When a customer changes the print on a roll-up display, the sprung roller must be held still by hand-fitted means from outside. The end plate has a guide bore of 3.4 mm diameter, 6.8 mm long, starting at the plate's outer face. Beyond it come a 0.8 mm gap and the roller's 2 mm web, with 3.7 mm holes on a 10 mm radius; over 10 mm is free behind the web. The roller pushes round with 270 N mm. In use the part is stored in a rubber grommet of 3 mm bore and 4.6 mm length on the same plate, and mustn't shake out there. A finger must be able to pull it from either place. Quantity: 20,000 a year, for indoor use.

Side load is only 270/10 = 27 N, so plain soft steel wire is strong enough. At 3.2 mm it slides in the guide bore and is 0.2 mm tight in the grommet, which holds it while parked.

The straight part is 16 mm long. Guide, gap and web need 9.6 mm, so it reaches about 6 mm past the web.

The handle is the same wire: a 70 degree bend, a 9 mm neck and a ring of 290 degrees with an inside diameter of nearly 15 mm for a fingertip. Since the bend stops short of a right angle, the ring stands off the plate and a finger gets behind it. Both ends have a 0.5 mm chamfer, which leads the tip into the rubber. The pin is bent in one go, tumbled and zinc plated.

CAD program (FreeCAD, mm):

```python
"""Locking pin."""

import math

import FreeCAD as App
import Part
from FreeCAD import Vector

LOCK_D, LOCK_L, LOCK_BEND, LOCK_ANGLE, LOCK_NECK, LOCK_TIP = 3.2, 16, 4, 70, 9, 0.5  # locking pin
RING_R, RING_ARC = 9, 290  # its pull ring

bend = math.radians(LOCK_ANGLE)
along = Vector(math.sin(bend), 0, math.cos(bend))
foot = Vector(0, 0, -LOCK_L)
bend_start = Vector(0, 0, 0)
bend_middle, bend_end = [
    Vector(LOCK_BEND * (1 - math.cos(a)), 0, LOCK_BEND * math.sin(a))
    for a in (bend / 2, bend)
]
neck_end = bend_end + along * LOCK_NECK

# it stands off the plate, for a fingertip
middle, end = [
    neck_end + along * (RING_R * math.sin(a)) + Vector(0, RING_R * (1 - math.cos(a)), 0)
    for a in (math.radians(RING_ARC / 2), math.radians(RING_ARC))
]

path = Part.Wire([
    Part.LineSegment(foot, bend_start).toShape(),
    Part.Arc(bend_start, bend_middle, bend_end).toShape(),
    Part.LineSegment(bend_end, neck_end).toShape(),
    Part.Arc(neck_end, middle, end).toShape(),
])

profile = Part.Wire([Part.makeCircle(LOCK_D / 2, foot)])
pin = path.makePipeShell([profile], True, False)
tips = [
    edge
    for face in pin.Faces
    if isinstance(face.Surface, Part.Plane)
    for edge in face.Edges
]
pin = pin.makeChamfer(LOCK_TIP, tips)

result = pin
Part.show(result)
```
